At each end of a sweeper's main brush a 15 mm spindle turns at 580 rpm in two sealed ball bearings, 15 x 32 x 9 mm, whose outer rings rest on housing shoulders 23 mm apart. This part sits on the spindle between the inner rings, inside a 28 mm bore, and passes on the clamping force of the end screw, about 6 kN; the inner rings are 20.4 mm across at their faces, and the seals beyond must not be touched. Yearly need: 200.

The length has to match the housing's shoulders, 23 mm. If it were shorter, tightening the screw would squeeze the inner rings together and load the balls sideways.

The outside is 19 mm, which stays on the inner rings and clear of the seals. The bore is 15.1 mm, so it slides over the spindle without forcing. After 0.3 mm chamfers the end faces keep 72 mm², and 6 kN on that is 83 MPa. Steel takes this without settling, where a plastic sleeve would creep and let the screw go slack. Free-cutting steel turns quickly with clean, square ends, and a thin zinc coat keeps rust out.

The model, in build123d:

```python
"""Bearing spacer."""

import math
from build123d import *

def sheet_of(axis, level=0):
    """The sketch plane square to an axis. Its coordinates are y, z for "x"; x, z for "y"; x, y for "z"."""
    return {"x": Plane.YZ.offset(level), "y": Plane.XZ.offset(-level), "z": Plane.XY.offset(level)}[axis] if isinstance(axis, str) else axis.offset(level)


def path(points, closed=True):
    """Edges through (u, v) corners. (u, v, r) is rounded; (u, v, "arc") lies on an arc between its neighbours."""
    spots, count, runs = [Vector(p[0], p[1]) for p in points], len(points), []
    for i, (point, here) in enumerate(zip(points, spots)):
        kind = point[2] if len(point) > 2 else 0
        if kind == "arc":
            runs.append((spots[i - 1], here, spots[(i + 1) % count]))
        elif kind:
            back, on = (spots[i - 1] - here).normalized(), (spots[(i + 1) % count] - here).normalized()
            half = math.acos(back.dot(on)) / 2
            runs.append((here + back * kind / math.tan(half), here + (back + on).normalized() * (kind / math.sin(half) - kind), here + on * kind / math.tan(half)))
        else:
            runs.append((here,))
    edges = []
    for i, run in enumerate(runs):
        if len(run) == 3:
            edges.append(Edge.make_three_point_arc(*run))
        after = runs[(i + 1) % count][0]
        if (closed or i < count - 1) and (after - run[-1]).length > 1e-5:
            edges.append(Edge.make_line(run[-1], after))
    return edges


def sketch(axis, level, points):
    """A face on that plane, looking along the axis."""
    flat = Face(Wire(path(points)))
    return sheet_of(axis, level) * (flat if (flat.normal_at().Z > 0) != (axis == "y") else -flat)


def lathe_outline(outside, inside=(), chamfer=0.5):
    """The half section, as r, z, of steps (diameter, from, to); each outside corner is chamfered."""
    bore = [(d / 2, z) for d, low, high in inside for z in (low, high)] or [(0, outside[0][1]), (0, outside[-1][2])]
    spots, outline = [Vector(p) for p in [(d / 2, z) for d, low, high in outside for z in (low, high)] + bore[::-1]], []
    for before, here, after in zip(spots[-1:] + spots, spots, spots[1:] + spots[:1]):
        sharp = here.X > 0 and (here - before).cross(after - here).Z > 0
        outline += [here + (other - here).normalized() * chamfer for other in (before, after)] if sharp else [here]
    return [(p.X, p.Y) for p in outline]


def half_section(outside, inside=(), chamfer=0.5):
    return sketch("y", 0, lathe_outline(outside, inside, chamfer))


BEARING_SPACER = [(19, 0, 23)], [(15.1, 0, 23)]

with BuildPart() as part:
    revolve(half_section(*BEARING_SPACER, 0.3), Axis.Z)

result = part.part
```
